This part, 300 a year, carries a 0.8 kg lens up and down on a focusing stage. Datum: x from centre, z from mid-height, y back from the payload face (mm).

- Payload: M3 on 50 and 70 squares; M4 60 across, 50 up.
- Two rails, 84 long: floor y 7, outer sides x −31.5 and 36.8; M2.5 at x −29.2 and 34.5, 15 pitch. The right one is pushed inward to 100 N.
- Magnet track 25 wide: floor y 4, from x −15; M2.5 at x −12, z 0, ±21.
- Fixed coil holder: x 11 to 20, from y 5.
- Fixed inner rails and the ribs beside them: x −25.1 to −16 and 20 to 30.4, from y 7.
- Fixed post: x −19.5 to −16, y from 1.8, z 2 to 7, relative travel ±13.5. Two rubber bumpers, 4 × 5 × 15, meet it with 280 N.
- Scale 5 wide: x −34.25, y 11.3. Limit bar 4.5 × 5 outside it; M1.6 at z ±28.
- Clamp on side x 41.5: M3 at y 9.7, z 0 and 15; 2 mm dowels at y 4.5, z 5.5 and y 11, z 10.5.

Payload, magnet track and clamp hang on this piece, so it has to be light and still hold two rails true. I mill it from 6061-T6 plate, stress relieve it, lap the two payload lands and grind the rail seats while it lies on them.

The left wall is 10 mm wide and carries scale and limit bar. The right wall is 4.6 mm wide; four M2.5 set screws in it push the rail across a 0.1 mm gap to set the preload. In front of the track the web is 3.7 mm thick.

The bumpers sit in a pocket, 7 mm wide for 4 mm rubber, so that they can bulge. Their last 3 mm are held in nests. The pocket's 56 mm length is the post's 5 mm, two 12 mm bumpers and 27 mm of travel.

On the right, a ledge 58 mm long keeps full metal round the M3 holes of the 50 mm square. The left M4 holes pass the rail screws' counterbores with only 0.3 mm of wall.

The model, in build123d:

```python
"""Carriage."""

from collections import namedtuple
from build123d import *

WIDTH, LENGTH, THICK = 83, 84, 25
SIDE, END = WIDTH / 2, LENGTH / 2
STROKE, OVERRUN = 12.5, 1  # each way; the limits trip halfway through the overrun
REACH = STROKE + OVERRUN  # to the bumpers
RELIEF_W, RELIEF = 40.5, 0.3  # between the two payload lands, on the front only
OUTER_SQUARE, INNER_SQUARE, M4_SPAN = 70, 50, 60  # ISO metric mounting patterns; like stages stack on the outer one
GUIDE_L, GUIDE_R, GUIDE_Y = -25.5, 30.8, 10  # roller centre lines
RAIL = 6
RAIL_HOLE = 3.7
RAIL_FRONT, RAIL_BACK = GUIDE_Y - RAIL / 2, GUIDE_Y + RAIL / 2
RAIL_Z = [15 * i for i in range(-2, 3)]
TRACK_X, TRACK_Y, TRACK_W = -15, 4, 25
SPACER_W = 6
POLE = 10.5
SPACER_X = TRACK_X + SPACER_W / 2
TRACK_Z = [-2 * POLE, 0, 2 * POLE]
WEB_Y, SHELF_Y, SCALE_Y, SHOULDER_X = 3.2, 6.7, 11.3, -15.2
LEDGE_X, LEDGE_L, POCKET_R = 22, 58, 2.8  # metal round the inner right holes
PRELOAD_GAP, SIDE_HOLE_Y, END_HOLE_Y, END_HOLE_X = 0.1, 9.7, 3, 28
STOP_X, SIGHT_D = -18, 4
STOP_Z = 4.5
STOP_L = 5
BUMPER_W = 4
BUMPER_L = 12
NEST = 3
STOP_POCKET_W, STOP_POCKET_R, STOP_FLOOR = 7, 1.6, 1.5  # with room for the rubber to bulge
STOP_POCKET_L = STOP_L + 2 * (REACH + BUMPER_L)
BAR_W = 4.5
BAR_H = 5
BAR_R = 1
BAR_X = -SIDE + BAR_W / 2
BAR_SCREW_Z = 28
CLAMP_Z = 7.5
DOWELS = [(4.5, -2), (11, 3)]
DOWEL_D = 2
CARRIAGE_STEPS = [
    ("scale seat", -SIDE, GUIDE_L - RAIL, SCALE_Y),
    ("rail seats", GUIDE_L - RAIL, GUIDE_R + RAIL + PRELOAD_GAP, RAIL_FRONT),
    ("inner rail relief", GUIDE_L, GUIDE_R, SHELF_Y),
    ("track seat", SHOULDER_X, LEDGE_X, TRACK_Y),
    ("cable room", TRACK_X + TRACK_W, LEDGE_X, WEB_Y)]
Holes = namedtuple("Holes", "face places d depth tapped bore sink reamed", defaults=(False, None, None, False))
FRONT = (0, -1, 0)
BACK = (0, 1, 0)
RIGHT = (1, 0, 0)
UP = (0, 0, 1)
PITCH = {1.6: 0.35, 2: 0.4, 2.5: 0.45, 3: 0.5, 4: 0.7, 5: 0.8}
TAP, RUN_OUT, BOTH = True, 2, (-1, 1)  # the drill goes RUN_OUT pitches past the thread
REAM_STOCK, REAM_RUN_OUT = 0.2, 0.8


def corners(across, along, y):
    return [(i * across / 2, y, k * along / 2) for i in BOTH for k in BOTH]


CARRIAGE_HOLES = {
    "rail screws": Holes(FRONT, [(GUIDE_L - RAIL_HOLE, 0, z) for z in RAIL_Z if z]
                         + [(GUIDE_R + RAIL_HOLE, 0, z) for z in RAIL_Z], 2.9, RAIL_FRONT, bore=(5.5, 2.8)),
    "payload M3": Holes(FRONT, corners(OUTER_SQUARE, OUTER_SQUARE, 0) + corners(INNER_SQUARE, INNER_SQUARE, 0)
                        + [(s * INNER_SQUARE / 2, 0, 0) for s in BOTH], 3, 4.5, TAP),
    "payload M4": Holes(FRONT, corners(M4_SPAN, INNER_SQUARE, 0), 4, 4, TAP),  # the left pair nearly meets the rail screws' counterbores
    "track screws": Holes(FRONT, [(SPACER_X, RELIEF, z) for z in TRACK_Z], 2.5, 5, TAP),
    "sight hole": Holes(FRONT, [(STOP_X, RELIEF, 0)], SIGHT_D, STOP_FLOOR),
    "bar screws": Holes(BACK, [(BAR_X, SCALE_Y - BAR_H, s * BAR_SCREW_Z) for s in BOTH], 1.6, 3.5, TAP),
    "preload": Holes(RIGHT, [(SIDE, SIDE_HOLE_Y, z) for z in (*RAIL_Z[:2], CLAMP_Z, RAIL_Z[4])], 2.5, 5.5, TAP),
    "clamp foot": Holes(RIGHT, [(SIDE, SIDE_HOLE_Y, z) for z in RAIL_Z[2:4]], 3, 5.5, TAP),
    "dowels": Holes(RIGHT, [(SIDE, y, CLAMP_Z + z) for y, z in DOWELS], DOWEL_D, 4, reamed=True),
    "accessories": Holes(UP, [(x, END_HOLE_Y, END) for x in (-38, -END_HOLE_X, END_HOLE_X, 36)], 2.5, 3.5, TAP)}
MIN, MID, MAX = Align.MIN, Align.CENTER, Align.MAX
BELOW = (MID, MID, MAX)


def pilot(h):
    """Diameter and depth of the drill that goes before a tap or reamer."""
    if h.tapped:
        return h.d - PITCH[h.d], h.depth + RUN_OUT * PITCH[h.d]
    return round(h.d - REAM_STOCK, 1), h.depth + REAM_RUN_OUT


def drill(table):
    """Cuts a table of holes in the part being built."""
    for h in table.values():
        with Locations(*[Plane(p, z_dir=h.face) for p in h.places]):
            Cylinder(h.d / 2, h.depth, align=BELOW, mode=Mode.SUBTRACT)
            if h.tapped or h.reamed:
                d, depth = pilot(h)
                Cylinder(d / 2, depth, align=BELOW, mode=Mode.SUBTRACT)
            if h.bore:
                Cylinder(h.bore[0] / 2, h.bore[1], align=BELOW, mode=Mode.SUBTRACT)
            if h.sink:
                Cone(0, h.sink / 2, h.sink / 2, align=BELOW, mode=Mode.SUBTRACT)


def span(x0, x1, y0, y1, mode=Mode.ADD):
    """A rectangle between limits, in the sketch being built."""
    with Locations((x0, y0)):
        Rectangle(x1 - x0, y1 - y0, align=MIN, mode=mode)


def nearest(sketch, *points):
    return [sketch.vertices().sort_by_distance((*p, 0))[0] for p in points]


with BuildPart() as carriage:
    with BuildSketch() as section:
        span(-SIDE, SIDE, 0, RAIL_BACK)
        span(-RELIEF_W / 2, RELIEF_W / 2, 0, RELIEF, Mode.SUBTRACT)
        for _, x0, x1, floor in CARRIAGE_STEPS:
            span(x0, x1, floor, THICK, Mode.SUBTRACT)
        span(-SIDE, BAR_W - SIDE, SCALE_Y - BAR_H, THICK, Mode.SUBTRACT)  # rebate for the limit bar
        fillet(nearest(section, (BAR_W - SIDE, SCALE_Y - BAR_H)), BAR_R / 2)
    extrude(amount=END, both=True)
    x0, x1 = TRACK_X + TRACK_W, GUIDE_R - RAIL
    with BuildSketch(Plane.XZ.offset(-WEB_Y)), Locations(*[((x0 + x1) / 2, s * END) for s in BOTH]):
        RectangleRounded(x1 - x0, LENGTH - LEDGE_L, POCKET_R)
    extrude(amount=-THICK, mode=Mode.SUBTRACT)
    with BuildSketch(Plane.XZ.offset(-STOP_FLOOR)), Locations((STOP_X, STOP_Z)):  # stop pocket, with a nest for each bumper
        RectangleRounded(STOP_POCKET_W, STOP_POCKET_L, STOP_POCKET_R)
        SlotOverall(STOP_POCKET_L + 2 * NEST, BUMPER_W, rotation=90)
    extrude(amount=-THICK, mode=Mode.SUBTRACT)
    drill(CARRIAGE_HOLES)

result = carriage.part
```
